A column with a swinging arm stands on a 12 mm steel table, and this is the piece between its tube and the table. Everything is centred on the column's axis. The tube above is steel, 95 mm outside with a 5 mm wall. The table below has an 85 mm hole, four M10 threads on a 170 mm circle at 45 degrees to the machine's axes, and two 8 mm dowels on the same circle, left and right, standing 18 mm proud. A servo motor measuring 81 mm across its corners hangs down through the middle. The loaded arm tips the column with about 30 N m, and its drive twists it with up to 50 N m. The arm must return to the same place after the column has been off. We build 60 a year.

The tube is steel and has to be joined for good, so the foot is S235 and the tube is welded on. I laser-cut a disc of 210 mm from 25 mm plate, then drill the screw holes; the dowel holes wait until the tube is welded on.

The bore is 85 mm, the same as the tube's inside and the table's hole, and passes the servo with 2 mm all round. The thickness buries the 18 mm dowels with 7 mm to spare and resists being pulled out of flat by the ring weld. Strength doesn't decide it: 30 N m over screws 120 mm apart is 250 N a pair.

The four 11 mm holes leave about 29 mm between the M10 heads and the tube, room for the weld and a key. Two holes reamed to 8.02 mm slide over the dowels and bring the column back to its place. Their play is only 0.005 to 0.014 mm, less than the weld can shift them. So I screw the welded foot to the table before the dowels go in, drill and ream both together from below to 7.98 mm, and then open the foot's holes to 8.02 mm.

CAD program (FreeCAD, mm):

```python
"""Pedestal foot."""

import math
import FreeCAD as App
import Part
from FreeCAD import Vector

CLEAR = {3: 3.4, 4: 4.5, 5: 5.5, 6: 6.6, 8: 9, 10: 11, 12: 13.5}
DOWELS = {6: (5.98, 6.02), 8: (7.98, 8.02)}  # reamed holes for an ISO 2338 pin: where it is pressed in, and where it slides


def polar(r, degrees, x=0, y=0):
    return x + r * math.cos(math.radians(degrees)), y + r * math.sin(math.radians(degrees))


def ring(d, count, start=45, x=0, y=0):
    """A bolt circle about (x, y)."""
    return [polar(d / 2, start + k * 360 / count, x, y) for k in range(count)]


COLUMN_D = 95
PEDESTAL_WALL = 5
BASE_D = 210
BASE_T = 25
BASE_HOLES = ring(170, 4)
BASE_DOWELS = ring(170, 2, 0)


def holes(points, d, depth):
    return [Part.makeCylinder(d / 2, depth, Vector(x, y, 0)) for x, y in points]


def flange(d, thick, bore, *patterns):
    """Each pattern is (points, diameter) of its holes."""
    plate = Part.makeCylinder(d / 2, thick)
    cutters = [Part.makeCylinder(bore / 2, thick)]
    for points, hole in patterns:
        cutters += holes(points, hole, thick)
    return plate.cut(cutters)


PEDESTAL_BORE = COLUMN_D - 2 * PEDESTAL_WALL


def make_pedestal_foot():
    return flange(BASE_D, BASE_T, PEDESTAL_BORE, (BASE_HOLES, CLEAR[10]), (BASE_DOWELS, DOWELS[8][1]))


result = make_pedestal_foot()
Part.show(result)
```
